Close the rear of a servo motor, hold its rear bearing, and carry power connector and encoder. z counts rearward from the motor's mounting face. Seen from the rear, x points right and y up to the connector; angles run anticlockwise from x.

Frame: seat at z 64.5, 123 mm spigot to z 67 with an O-ring 119 × 1.5 on its end, four M6 at (60, 33) and quarter turns. Bearing sleeve: steel, 52.08 mm outside, z 79.5 to 97.5, bringing 390 N radially. The shaft behind it is 16 mm. Inside the sleeve a wave washer, 46 mm outside and 38 inside, pushes the bearing forward with 145 N from a seat at z 97.5.

Connector: centre z 83, seat 82 mm above the axis, M3 holes 27 mm square. Its leads, earth included, are joined through that opening after closing.

Encoder: flat seat at z 101, sealed by an O-ring 81 × 1.5 in the encoder's face; 42 mm centring bore; M3 at radius 31 (60, 180, 300°) and at (24, 40) and quarter turns; 3 mm dowel at radius 31, 210°.

A wiring board, 114 mm across, ends at z 79; its plug, under the connector, reaches z 86. Up to 90 °C, IP67. 30,000 a year.

One die casting in A380 can hold the bearing, the connector's pedestal and the cooling fins. The pedestal opens sideways, so the die has a slide there.

The sleeve's bore is 52 mm, 0.08 tight. Aluminium outgrows steel by about 0.04 mm at that size up to 90 °C, so half the grip remains. The boss round it has a 4 mm wall, and three ribs brace it.

The pedestal is 35 mm square outside and 27 inside, with a boss in each corner for a connector screw. Through it a straight driver reaches an M4 hole on a milled seat, where the earth lead finds bare metal.

The encoder's register is 41.9 mm across and 3 high. It lies inside all the screws, so the encoder seats on one flat face. The shaft passes through a 17 mm hole.

Thirty-six fins stand round the shell. They run along the die's draw, so they need no slide.

The part in build123d (millimetres):

```python
"""Rear bracket."""

import functools
import math
from build123d import *

FRAME_REAR = 64.5
RIM_BACK = 70
BOSS_BACK = 76
FINS_BACK = 98
BRACKET_BACK = 101
BASE_BACK = 110
STOCK = 0.5  # on faces that are machined
DRAFT = 1
CORE_DRAFT = 2
LEAD_IN = 0.4
BARREL_R = 63
RIB_OUT = 64.7
RIB_NEAR, RIB_FAR = 26.5, 39
RIB_MIDDLE = (RIB_NEAR + RIB_FAR) / 2
BOLT = (60, 33)  # the heads lie flush with the rim; the screws only pull, and the spigots take the side load
SPIGOT_D, SPIGOT_L = 123, 2.5
SLIP = 0.1  # play of the encoder's registers
GLAND_DEPTH = 1.15
GLAND_W = 2
FRAME_SEAL = SPIGOT_D - 2 * GLAND_W
LIP_GAP = 0.1  # between the frame's end and the inner wall of the O-ring's groove
FRAME_BORE = 116  # as extruded; what is left of it stops the stator
REAR_BEARING = (20, 47, 14)  # 6204
REAR_BEARING_Z = 82
SLEEVE_D = 52
WAVE_Z = REAR_BEARING_Z + REAR_BEARING[2]
WAVE_ROOM = 1.5
BRACKET_PARTING = 67
BAND_HALF, BAND_NOTCH = 23, 60.3
SHELL_R = (62, 59.8)  # at the rim and at the back
FINS, FIRST_FIN, FIN_PITCH = 11, -35.5, 5.7
FIN_TIP_R, FIN_TIP_W, FIN_ROOT_W, FIN_DRAFT = 64.5, 3.2, 4.6, 2
PEDESTAL, PEDESTAL_Z, PEDESTAL_TOP, PEDESTAL_FOOT = 35, 83, 82, 60.5
PEDESTAL_BLEND = 3
PEDESTAL_BORE, PEDESTAL_BOSS_D = 27, 6
REGISTER_D, REGISTER_H, REGISTER_LEAD = 42, 3, 0.3  # it lies inside all the screws, so that the encoder base seats on one flat face
DECK = BRACKET_BACK + REGISTER_H
BEARING_BOSS_Z, BEARING_BOSS_R, BRACKET_WALL, SHAFT_HOLE = 79.5, 30, 3.5, 17
BRACKET_FLOOR, SEAT_FLOOR = DECK - BRACKET_WALL, BRACKET_BACK - BRACKET_WALL
EARTH, EARTH_SEAT_W = (6.5, 48, 90.6), 8  # a bare seat under the pedestal, where a straight driver reaches it
BASE_R = 44
LUG_OUT = 44.8
LUG_NEAR = 13
LUG_FAR = 28.5
CAP_SCREW = (24, 40)
BASE_SCREW_R = 31
BASE_DOWEL = 3
DOWEL_DEPTH = 3.5
POWER_HOLES = 27


def polar(radius, angle):
    return radius * math.cos(math.radians(angle)), radius * math.sin(math.radians(angle))


def turned(point, angle):
    """A point of the XY plane, turned about the axis."""
    c, s = polar(1, angle)
    return point[0] * c - point[1] * s, point[0] * s + point[1] * c


def lean(depth, angle=DRAFT):
    return depth * math.tan(math.radians(angle))


def square(side):
    return [turned((side / 2, side / 2), a) for a in SIDES]


SIDES = (0, 90, 180, 270)
BOLTS = [turned(BOLT, a) for a in SIDES]
CAP_SCREWS = [turned(CAP_SCREW, a) for a in SIDES]
BASE_SCREWS = [polar(BASE_SCREW_R, a) for a in (60, 180, 300)]
BASE_DOWEL_AT = polar(BASE_SCREW_R, 210)
PEDESTAL_FACE = Plane((0, PEDESTAL_TOP, PEDESTAL_Z), x_dir=(1, 0, 0), z_dir=(0, 1, 0))
EARTH_FACE = Plane(EARTH, x_dir=(-1, 0, 0), z_dir=(0, 1, 0))


def outline(corners, plane=Plane.XZ):
    """A face through corners (a, b) or (a, b, radius); in XZ it is the half section of a round piece."""
    area = sum(p[0] * q[1] - q[0] * p[1] for p, q in zip(corners, [*corners[1:], corners[0]]))
    with BuildSketch(plane) as sketch:
        Polygon(*[p[:2] for p in (corners if area > 0 else corners[::-1])], align=None)
        for a, b, radius in (p for p in corners if len(p) == 3):
            fillet(sketch.vertices().sort_by_distance((a, b, 0))[0], radius)
    return sketch.sketch


def room(path):
    """The half section of what lies between a bore's path and the axis."""
    return outline([(0, path[0][1]), *path, (0, path[-1][1])])


def blocks(z, reach, width, places=(0,), depth=18):
    """Blocks that stand out from the barrel, the same on each of the four sides."""
    with BuildSketch(Plane.XY.offset(z)) as sketch:
        with PolarLocations(reach, 4), Locations(*[(0, y) for y in places]):
            RectangleRounded(depth, width, 0.8, align=(Align.MAX, Align.CENTER))
    return sketch.sketch


def ribs(z):
    return blocks(z, RIB_OUT, RIB_FAR - RIB_NEAR, (-RIB_MIDDLE, RIB_MIDDLE))


def disc(z, radius):
    with BuildSketch(Plane.XY.offset(z)) as sketch:
        Circle(radius)
    return sketch.sketch


def gland(bore, z):
    """Half section of an O-ring's groove, from the station z toward the encoder."""
    r = bore / 2
    return outline([(r, z), (r + GLAND_W, z), (r + GLAND_W, z + GLAND_DEPTH), (r, z + GLAND_DEPTH)])


def lug_outline(z, angle, inner=30):
    """One of the four lugs that take the cap's screws."""
    corners = [(0, inner), (LUG_FAR, inner - 8), (LUG_FAR, LUG_OUT, 2.5), (LUG_NEAR, LUG_OUT, 2), (LUG_NEAR - 7, LUG_OUT - 4)]
    return outline(corners, Plane.XY.offset(z).rotated((0, 0, angle)))


def encoder_outline(z):
    """The ring and the lugs that bracket, encoder base and cap share."""
    return [disc(z, BASE_R), *[lug_outline(z, side) for side in SIDES]]


def tapped(d, pitch, depth, drilled):
    """Half section of a blind tapped hole that goes down from the origin."""
    core = (d - pitch) / 2
    return outline([(0, 0), (d / 2, 0), (d / 2, -depth), (core, -depth), (core, -drilled), (0, -drilled - lean(core, 20))])


@functools.cache
def tapped_hole(*sizes):
    with BuildPart() as hole:
        revolve(tapped(*sizes), Axis.Z)
    return hole.part


M3_BLIND = (3, 0.5, 7.5, 9)  # thread, pitch, tapped, drilled
M4_BLIND = (4, 0.7, 8, 9.5)
REAMED = (0.2, DOWEL_DEPTH, DOWEL_DEPTH + 1)  # a dowel's hole: the reamer's stock, reamed, drilled
LEDGE_R = FRAME_BORE / 2 - 1


def core_pins(spots, d, z, length):
    """Tapered pins of a die, from the station z."""
    with BuildPart() as pins:
        with BuildSketch(Plane.XY.offset(z)):
            with Locations(*spots):
                Circle(d / 2)
        extrude(amount=length, taper=CORE_DRAFT)
    return pins.part


SEAL_REAR = FRAME_REAR + SPIGOT_L + GLAND_DEPTH
LIP_REAR = FRAME_REAR + SPIGOT_L + LIP_GAP
WAVE_SEAT = WAVE_Z + WAVE_ROOM
BRACKET_SPIGOT_BORE = [(SPIGOT_D / 2 + LEAD_IN, FRAME_REAR), (SPIGOT_D / 2, FRAME_REAR + LEAD_IN), (SPIGOT_D / 2, LIP_REAR), (LEDGE_R, LIP_REAR)]
BRACKET_BEARING_BORE = [(SLEEVE_D / 2 + LEAD_IN, BEARING_BOSS_Z), (SLEEVE_D / 2, BEARING_BOSS_Z + 1), (SLEEVE_D / 2, WAVE_SEAT), (17, WAVE_SEAT)]
BRACKET_SHAFT_BORE = [(SHAFT_HOLE / 2 + LEAD_IN, DECK), (SHAFT_HOLE / 2, DECK - LEAD_IN), (SHAFT_HOLE / 2, WAVE_SEAT)]
REGISTER = [((REGISTER_D - SLIP) / 2 - REGISTER_LEAD, DECK), ((REGISTER_D - SLIP) / 2, DECK - REGISTER_LEAD), ((REGISTER_D - SLIP) / 2, BRACKET_BACK)]


@functools.cache
def bracket_fin():
    with BuildPart() as fin:
        root = SHELL_R[1] - 3
        flank = [(root, FIN_ROOT_W / 2 + 0.3), (FIN_TIP_R, FIN_TIP_W / 2)]
        extrude(outline([*flank, *[(r, -w) for r, w in flank[::-1]]], Plane.XY.offset(RIM_BACK - 1)), FINS_BACK - RIM_BACK + 1, taper=FIN_DRAFT)
        revolve(room([(FIN_TIP_R + 1.6, FRAME_REAR), (FIN_TIP_R - 0.8, FINS_BACK + 0.3, 3.5)]), Axis.Z, mode=Mode.INTERSECT)
    return fin.part


def pedestal_slide(out=2):
    """The square room in the pedestal, with a boss for a screw in each corner"""
    with BuildSketch(PEDESTAL_FACE.offset(STOCK * 2)) as mouth:
        Rectangle(PEDESTAL_BORE, PEDESTAL_BORE)
        with Locations(*square(POWER_HOLES)):
            Circle(PEDESTAL_BOSS_D / 2, mode=Mode.SUBTRACT)
        fillet(mouth.vertices(), 2)
    with BuildPart() as slide:
        extrude(mouth.sketch, -30, taper=CORE_DRAFT)
        extrude(mouth.sketch, out)
    return slide.part


def pedestal_blend(z, shell):
    """Section of the blend between the pedestal's +X side and a shell of that radius; both its ends lie just under their faces."""
    side, r = PEDESTAL / 2 + 0.2 - lean(z - BRACKET_PARTING), PEDESTAL_BLEND
    centre = (side + r, math.sqrt((shell - 0.1 + r) ** 2 - (side + r) ** 2))
    with BuildSketch(Plane.XY.offset(z)) as sketch:
        Polygon((0.9 * centre[0], 0.9 * centre[1]), centre, (side - 2, centre[1]), (side - 2, 0.9 * centre[1]), align=None)
        with Locations(centre):
            Circle(r, mode=Mode.SUBTRACT)
    return sketch.sketch


def bracket_pins():
    """They core the holes of the frame's screws, from the rim"""
    return core_pins(BOLTS, 6.1, FRAME_REAR - STOCK, BOSS_BACK - FRAME_REAR + STOCK)


@functools.cache
def bracket_body():
    """The outside as cast; the die parts in the rim."""
    fin, z, front = bracket_fin(), BRACKET_PARTING, PEDESTAL_Z - PEDESTAL / 2
    fin_angles = [side + FIRST_FIN + k * FIN_PITCH for side in SIDES for k in range(FINS)]
    half, top = PEDESTAL / 2 + 0.3, PEDESTAL_TOP + 0.9
    with BuildPart() as pedestal:
        extrude(outline([(-half, 50), (half, 50), (half, top), (-half, top)], Plane.XY.offset(z)), front + PEDESTAL - z, taper=DRAFT)
        fillet(pedestal.edges().group_by(Axis.Z)[-1].filter_by(Axis.Y), 1.5)
        extrude(outline([(-half, front, 1.4), (half, front, 1.4), (half, z), (-half, z)], Plane.XZ.offset(-top)), top - 50)
        # it overhangs the back a little
        extrude(outline([(45, FINS_BACK), (PEDESTAL_FOOT, FINS_BACK), (PEDESTAL_FOOT + 6, FINS_BACK + 5), (45, FINS_BACK + 5)], Plane.YZ), PEDESTAL, both=True, mode=Mode.SUBTRACT)
    sections = [pedestal_blend(RIM_BACK, SHELL_R[0]), pedestal_blend(FINS_BACK, SHELL_R[1])]
    with BuildPart() as blends:
        loft(sections, ruled=True)
        mirror(about=Plane.YZ)
    with BuildPart() as body:
        # rim: the frame's outline, with a flat band between the ribs
        for rim in (disc(z, BARREL_R), ribs(z), blocks(z, RIB_OUT, 2 * BAND_HALF, depth=10), blocks(z, BAND_NOTCH, 2 * RIB_MIDDLE, depth=8)):
            extrude(rim, FRAME_REAR - STOCK - z)
            extrude(rim, RIM_BACK - z, taper=CORE_DRAFT)
        extrude(blocks(RIM_BACK, RIB_OUT - 0.15, RIB_FAR - RIB_NEAR - 0.3, [RIB_MIDDLE]), BOSS_BACK - RIM_BACK, taper=DRAFT)
        revolve(room([(SHELL_R[0], RIM_BACK), (SHELL_R[1], FINS_BACK, 2), (REGISTER_D / 2 + 0.8, FINS_BACK), (REGISTER_D / 2 + 0.4, DECK + STOCK)]), Axis.Z)
        for seat in encoder_outline(FINS_BACK):
            extrude(seat, BRACKET_BACK + STOCK - FINS_BACK, taper=DRAFT)
        # the pedestal takes the place of the top fins
        add([pedestal.part, blends.part])
        with Locations(*[Rot(0, 0, a) for a in fin_angles if abs(a - 90) > 23]):
            add(fin)
    return body.part


@functools.cache
def bracket_core():
    """The room inside: shell, bearing boss, three ribs, the bosses of screws and dowel, and the earth boss"""
    seat, boss, ledge, root = SLEEVE_D / 2 - 0.3, BEARING_BOSS_Z - STOCK, WAVE_SEAT - STOCK, BRACKET_BACK
    shell = [(58.3, FRAME_REAR - 1), (57.2, 94.5, 2), (45, 94.5, 2), (40.5, SEAT_FLOOR, 2), (BEARING_BOSS_R + 0.9, SEAT_FLOOR, 1.5), (BEARING_BOSS_R, boss)]
    bore = [(seat, boss), (seat - 0.6, ledge, 0.8), (18.3, ledge), (18, BRACKET_FLOOR, 0.8), (SHAFT_HOLE / 2 - 0.3, BRACKET_FLOOR), (SHAFT_HOLE / 2 - 0.6, DECK + STOCK)]
    with BuildPart() as core:
        revolve(room(shell + bore), Axis.Z)
        with BuildSketch(Plane.XY.offset(root)):
            with PolarLocations(43, 3, start_angle=60):
                Rectangle(33, 3.4)
        extrude(amount=88 - root, taper=CORE_DRAFT, mode=Mode.SUBTRACT)
        for spots, radius, top in ((BASE_SCREWS + CAP_SCREWS, 4.2, 89), ([BASE_DOWEL_AT], 3.5, 93.5)):
            with BuildSketch(Plane.XY.offset(root)):
                with Locations(*spots):
                    Circle(radius)
            extrude(amount=top - root, taper=CORE_DRAFT, mode=Mode.SUBTRACT)
        with BuildSketch(Plane.XY.offset(root)):
            with Locations((EARTH[0], EARTH[1] + 0.8)):
                RectangleRounded(9, 13, 2, align=(Align.CENTER, Align.MAX))
        extrude(amount=EARTH[2] - EARTH_SEAT_W / 2 + 0.1 - root, taper=CORE_DRAFT, mode=Mode.SUBTRACT)
    return core.part


EARTH_SEAT = (-1.5, 4)  # ends of the milled seat's middle line, from the screw toward the lug's barrel

body, cores = bracket_body(), [bracket_core(), bracket_pins(), pedestal_slide()]
m3, m4, reamed = tapped_hole(*M3_BLIND), tapped_hole(*M4_BLIND), tapped_hole(BASE_DOWEL, *REAMED)
with BuildPart() as bracket:
    add(body)
    add(cores, mode=Mode.SUBTRACT)
    split(bisect_by=Plane.XY.offset(FRAME_REAR), keep=Keep.TOP)
    split(bisect_by=PEDESTAL_FACE, keep=Keep.BOTTOM)
    revolve(outline([(0, DECK), *REGISTER, (BARREL_R, BRACKET_BACK), (BARREL_R, BASE_BACK), (0, BASE_BACK)]), Axis.Z, mode=Mode.SUBTRACT)
    revolve(room(BRACKET_SPIGOT_BORE), Axis.Z, mode=Mode.SUBTRACT)
    revolve(gland(FRAME_SEAL, SEAL_REAR - GLAND_DEPTH), Axis.Z, mode=Mode.SUBTRACT)
    revolve(room([(BEARING_BOSS_R + 2, BEARING_BOSS_Z - 1), (BEARING_BOSS_R + 2, BEARING_BOSS_Z), *BRACKET_BEARING_BORE]), Axis.Z, mode=Mode.SUBTRACT)
    revolve(room(BRACKET_SHAFT_BORE), Axis.Z, mode=Mode.SUBTRACT)
    with Locations(*[(x, y, BOSS_BACK) for x, y in BOLTS]):
        Hole(6.6 / 2, 20)
    with Locations(*[(x, y, BRACKET_BACK) for x, y in CAP_SCREWS + BASE_SCREWS]):
        add(m3, mode=Mode.SUBTRACT)
    with Locations(PEDESTAL_FACE), Locations(*square(POWER_HOLES)):
        add(m3, mode=Mode.SUBTRACT)
    with Locations((*BASE_DOWEL_AT, BRACKET_BACK)):
        add(reamed, mode=Mode.SUBTRACT)
    with BuildSketch(EARTH_FACE):
        with Locations((sum(EARTH_SEAT) / 2, 0)):
            SlotCenterToCenter(EARTH_SEAT[1] - EARTH_SEAT[0], EARTH_SEAT_W)
    extrude(amount=PEDESTAL_TOP - EARTH[1], mode=Mode.SUBTRACT)
    with Locations(EARTH_FACE):
        add(m4, mode=Mode.SUBTRACT)

result = bracket.part
```
